In a pool robot a filter basket hangs through a hatch in the deck. Unfiltered water must not slip past the basket's outside to the pump, so we need a seal between basket and deck that lets the basket lift out by hand. It sits on the flat underside of the deck, which slopes down 6° to the rear, while the basket lifts straight up. Take the middle of the basket in that plane as datum. There the basket measures 220.1 across and 121.7 front to rear, with corners of about 11 radius and walls that narrow downward by 0.7° a side. The hatch itself is about 1.6 larger than the basket. Behind it a boss 27 wide hangs from the deck, starting 63.7 behind the datum. On each side a round screw boss hangs from the deck 29.7 behind the datum, its near edge 117.0 from the middle. Chlorinated water; the basket comes out after most runs. Quantity: 20,000 a year.

A flat frame is enough, because the basket's wall is smooth and the pressure across it is small. I die-cut it from 0.5 mm EPDM sheet, which stands chlorine and needs no mould.

The opening is 219.1 x 120.7, so its edge bears on the basket by 0.5 all round. The hatch's edge lies 0.8 outside the basket, so the frame has only 1.3 standing free. In 1.5 sheet such a lip would be thicker than it is long, and squeezed rather than bent, which would make the basket hard to pull out. Stopping the glue short of the hatch's edge wouldn't cure that, as the deck above still keeps the lip from bending up with the basket. So the sheet is only 0.5, which bends within those 1.3 and has room in the gap of 0.8; the pull by hand is still to be tried. The basket's taper means that it only rubs near the end of its travel.

The frame is 6.4 wide, enough to glue to the deck and still leave a free inner edge: the glue has 5.1 of it. That makes it 231.9 across, between screw bosses 234.1 apart, which leaves 1.1 a side. A frame 7.4 wide would have only 0.1 a side, less than a die-cut rubber frame holds. At the rear the boss would cut into it, so a notch 30 wide starts 63.2 from the middle and leaves a strip of 2.8 there. That is the weakest place to handle, the more so in 0.5 sheet, and it stays the weakest once glued: there the glue has only 1.5 of width, and takes the basket's rub each time.

The model, in build123d:

```python
"""Hatch wiper. A flat frame whose inner edge bears on the basket's wall, so that no water passes over the rim to the pump.

Its origin is the middle of its lower face, 0.5 below the datum; the upper face is glued to the deck, and Y points rearward."""

import math
from build123d import *

DRAFT = 1
SKIN = 2.6
DECK_Z = 224
DECK_TILT = 6
CATCH_W = 16
BASKET_HALF = 108
BASKET_Y = 250.5
BASKET_L = 117
BASKET_Z = 28
BASKET_DRAFT = 0.7
WIPER_T = 0.5  # bends within the 1.3 that stands free of the deck
WIPER_W = 6.4  # leaves 1.1 a side to the deck's screw bosses
WIPER_BITE = 0.5
CUT = Mode.SUBTRACT


def lean(height, draft=DRAFT):
    return height * math.tan(math.radians(draft))


def up(z, spots=((0, 0),)):
    return [Pos(x, y, z) for x, y in spots]


def pads(places, width, length, height, r=0, draft=DRAFT, mode=Mode.ADD):
    """Rectangular pads, ribs or pockets with corners of radius r, narrowing along each place's Z."""
    ends = []
    for z, less in ((0, 0), (height, lean(height, draft))):
        with BuildSketch(Plane.XY.offset(z)) as end:
            RectangleRounded(width - 2 * less, length - 2 * less, max(r - less, 0.3)) if r else Rectangle(width - 2 * less, length - 2 * less)
        ends.append(end.sketch)
    pad = loft(ends, ruled=True, mode=Mode.PRIVATE)
    with Locations(*places):
        add(pad, mode=mode)


def deck_height(y):
    return DECK_Z - lean(y, DECK_TILT)


def basket_size(z, inset=0):
    """Width and length of the filter basket at height z."""
    more = 2 * (lean(z - BASKET_Z, BASKET_DRAFT) - inset)
    return 2 * BASKET_HALF + more, BASKET_L + more


width, length = basket_size(deck_height(BASKET_Y) - SKIN, WIPER_BITE)
length /= math.cos(math.radians(DECK_TILT))
with BuildPart() as wiper:
    pads(up(0), width + 2 * WIPER_W, length + 2 * WIPER_W, WIPER_T, 10 + WIPER_W, 0)
    pads(up(0), width, length, WIPER_T, 10.4, 0, CUT)
    pads(up(0, [(0, length / 2 + 8.8)]), CATCH_W + 14, 12, WIPER_T, 2, 0, CUT)  # room for the deck's boss behind the hatch

result = wiper.part
```
